A robot vacuum's dust bin is sucked empty through a port in its back, which must stay shut while the robot cleans. The port is a pocket 46 x 21 mm with 2 mm corners, 14.7 mm deep and narrowing by 0.15 mm a side. In its floor is the actual hole, 39 x 14.4 mm, centred 0.3 mm below the pocket's middle. The robot's own 6.5 kPa pulls the closure against this floor with 3.7 N; the dock's suction, up to 26 kPa, must open it outward by about 50°. It sees dust, hair and some damp, and opens several times a day. 100,000 are needed each year.

Both pressures already act the right way, so a flap without a spring is enough. I press frame, hinge and flap as one EPDM piece, a rubber that stands repeated bending and damp.

The frame is 46.2 x 21.2 mm, 5 mm deep and 1.4 mm thick. It is slightly larger than the pocket, so it sits tight while its glue sets. The flap measures 41.4 x 15.9 mm and covers the hole by 1.2 mm at the sides and 0.7 to 0.8 mm above and below. It is 1.4 mm thick, while the hinge along its upper edge is only 0.6 mm thick with 1.5 mm of free length, so the bending stays there. A gap of 1 mm at each side lets it swing without rubbing.

The overlap above and below is small. A test with the robot's inlet blocked must show that the flap isn't drawn into the hole.

The part in build123d (millimetres):

```python
"""Port flap. Along z out of the port. The flap hangs from its frame on a thin hinge, and the dock's suction lifts it."""

import math
from build123d import *

DRAFT = 1  # degrees
PORT_W = 46
PORT_H = 21


def polygon(points, r=0):
    """A closed outline. A point's third number, or else r, rounds that corner."""
    face = Face(Wire.make_polygon([point[:2] for point in points]))
    for point in points:
        if radius := point[2] if len(point) > 2 else r:
            face = face.fillet_2d(radius, [face.vertices().sort_by_distance((*point[:2], 0))[0]])
    return face if face.normal_at().Z > 0 else -face


def rect(x0, x1, y0, y1, r=0):
    return polygon([(x0, y0), (x1, y0), (x1, y1), (x0, y1)], r)


def centred(w, h, r=0, x=0, y=0):
    return rect(x - w / 2, x + w / 2, y - h / 2, y + h / 2, r)


def grown(profile, by):
    face = Face(profile.faces()[0].outer_wire().offset_2d(by, kind=Kind.INTERSECTION))
    return face if face.normal_at().Z > 0 else -face


def band(profile, width):
    """A strip of that width just inside an outline."""
    return profile - grown(profile, -width)


def faces_of(profiles):
    return [face for profile in (profiles if isinstance(profiles, list) else [profiles]) for face in profile.faces()]


def prism(profiles, a, b, draft=DRAFT, along="z"):
    """Sketches extruded from a to b along an axis, narrowing toward b by the draft. Across x a sketch is drawn in (y, z), across y in (x, z)."""
    plane = {"z": Plane.XY.offset(a), "x": Plane.YZ.offset(a), "y": Plane.XZ.offset(-a)}[along]
    way = {"z": Vector(0, 0, 1), "x": Vector(1, 0, 0), "y": Vector(0, 1, 0)}[along] * math.copysign(1, b - a)
    solids = []
    for face in faces_of(profiles):
        solid = Solid.extrude(plane * face, way * abs(b - a))
        if draft:
            walls = [wall for wall in solid.faces() if abs(wall.normal_at().dot(way)) < 0.5]
            solid = solid.draft(walls, Plane(plane.origin, z_dir=way), draft)
        solids.append(solid)
    return solids[0] if len(solids) == 1 else solids


def pad(profiles, a, b, draft=DRAFT, along="z"):
    add(prism(profiles, a, b, draft, along))


w, h = PORT_W - 0.2, PORT_H - 0.2
with BuildPart() as flap:
    pad(band(centred(w + 0.4, h + 0.4, 2.2), 1.4), 0, 5, 0)
    pad(rect(2.2 - w / 2, w / 2 - 2.2, 2.2 - h / 2, h / 2 - 2.7, 0.8), 0, 1.4, 0)
    pad(rect(4 - w / 2, w / 2 - 4, h / 2 - 3, h / 2 - 1), 0, 0.6, 0)

result = flap.part
```
